- Job: close the end of a skid runner under a 5-tonne generator, and let the runner ride over ridges when the set is dragged endwise.
- Datum: x from the outer face of the skid's end plate, positive toward the skid's middle; z from the ground.
- Runner: a channel 66 mm wide in 5 mm mild steel, open outward. Its web, on the inner side, ends upright at x = -65 from z = 112 to 305; below that its edge slopes to x = 45, z = 10. The lower flange, which carries the weight, starts at x = 45.
- End plate: stands at x = 0.
- Buffer tube: 30 mm square and 66 mm long, rests on this part with its underside at z = 330, from x = -30 to 0.
- Free room ahead: to x = -300.
- Surroundings: mud, stones, standing water.
- Quantity: 800 a year.

The part has to follow the runner's cut end, carry the buffer tube and lift over ridges. One strip does all three: 5 mm S235, the runner's own thickness, so the two weld evenly. It is laser cut 66 mm wide and folded twice.

The lower limb slopes at 44 degrees from x = 45 up to the knee, where it meets the web's edge. Its lower end stays 1.4 mm off the ground, so the runner's flange bears the weight and not this edge. The web's edge slopes at only 43 degrees and ends 5 mm above the limb's inner face, so a gap opens between them from the knee down, to 3.6 mm at the heel; the legs of the fillet weld there must be larger by the gap. The middle limb stands upright against the web, with its outer face at x = -70. The upper limb runs back to the end plate with its top at z = 330, where the tube sits.

Inner bends of 5 mm suit the plate. It is painted with the welded skid, after the seams are closed. The channel is open outward, so only the inner edge is backed by the web; a hard stone can dent the outer edge, which I accept on a skid.

CAD program (CadQuery, mm):

```python
"""Runner nose. Closes the end of a runner, and lets it ride over the ground."""

import math

import cadquery as cq

PLATE = 5  # skid stock
RUNNER_W = 66
NOSE, NOSE_HEEL, NOSE_KNEE, NOSE_TOP = 70, 45, 112, 330

tip, top = PLATE - NOSE, NOSE_TOP - PLATE
slope = math.atan2(NOSE_KNEE - PLATE, NOSE_HEEL - tip)  # of the ramp, from the ground
knee_drop = PLATE * math.tan((math.pi / 2 - slope) / 2)

# The section of the folded strip: up its inner face, then back down its outer face
section = [
    (NOSE_HEEL, PLATE),
    (tip, NOSE_KNEE),
    (tip, top),
    (0, top),
    (0, NOSE_TOP),
    (-NOSE, NOSE_TOP),
    (-NOSE, NOSE_KNEE - knee_drop),
    (NOSE_HEEL - PLATE * math.sin(slope), PLATE - PLATE * math.cos(slope)),
]
nose = cq.Workplane("XZ").polyline(section).close().extrude(RUNNER_W / 2, both=True)

# Bends: inner radius of one thickness, outer radius of two
inner_bends = cq.selectors.BoxSelector((tip - 1, -1, 0), (tip + 1, 1, NOSE_TOP))
nose = nose.edges("|Y").edges(inner_bends).fillet(PLATE)
nose = nose.edges("|Y").edges("<X").fillet(2 * PLATE)

result = nose
```
